A heavy link in a timber grapple swings on a 44.92 mm pin beside a 12.7 mm lever plate. There is too much room between them. With the plate's face as datum, the link's face lies at 6.75 mm, and we want 1.25 mm of running play there. The link's bore opens to 52 mm at that face.

Design what fills the gap. It is welded to the plate, round the pin, and the pin's bore is finished to 45 mm through both afterwards. The plate's edge is 41 mm from the pin's axis and needs a little land for the weld.

The link leans on it sideways when the grapple is dragged askew, and the pin presses on the plate with up to 92 kN. Two per grapple, 800 a year, greased but dirty.

The gap less its play leaves 5.5 mm, so this is a plain ring of that length, turned from S355 tube and bored after welding.

The outside is 63.5 mm. That gives a 7.25 mm wide face between 1 mm chamfers that keep its edges from scraping. The link rubs on the outer 4.75 mm of it, beyond the mouth of its own bore. It leaves 9 mm of plate outside it for a 4 mm fillet.

Being welded and bored with the plate, the ring also carries the pin. Counting only these two, and leaving out the chamfer in the ring's bore, bearing length grows from 12.7 to 17.2 mm, and the pressure at 92 kN falls from 161 to 119 MPa. A loose washer would give the play but not that support.

The part in build123d (millimetres):

```python
"""Link pad."""

from build123d import *

SIDE_PLAY = 1.25  # on either side of a boss or an eye
CHEEK_Y = 160
BORE = 45  # H7
BUSH_FLANGE_T = 2.5
BUSH_RECESS = 1.25
LEAD_IN = 1
BOSS_L = 57
BOSS_COLLAR_L = 6
LEVER_T = 12.7
PAD_D = 63.5
LINK_T = 38.1
INNER_BOSS_Y = CHEEK_Y  # the collars of the inner jaw's bosses lie on the outside of the cheeks
BOSS_ROOM = BUSH_FLANGE_T - BUSH_RECESS + SIDE_PLAY  # from the end of a boss to the jaw
LEVER_Y = INNER_BOSS_Y + BOSS_COLLAR_L - BOSS_L - BOSS_ROOM - LEVER_T  # inner faces of the far and near levers
MIDDLE_Y = -35  # far face of the middle levers
LINK_Y = MIDDLE_Y - LEVER_T - SIDE_PLAY  # far face of the link
LINK_PAD_L = LEVER_Y + LINK_Y - LINK_T - SIDE_PLAY
outside = PAD_D
inside = BORE
length = LINK_PAD_L
edge = LEAD_IN

with BuildPart() as piece:
    with BuildSketch():
        Circle(outside / 2)
        Circle(inside / 2, mode=Mode.SUBTRACT)
    extrude(amount=length)
    if edge:
        chamfer(piece.edges().filter_by(GeomType.CIRCLE).group_by(Axis.Z)[-1], edge)

result = piece.part
```
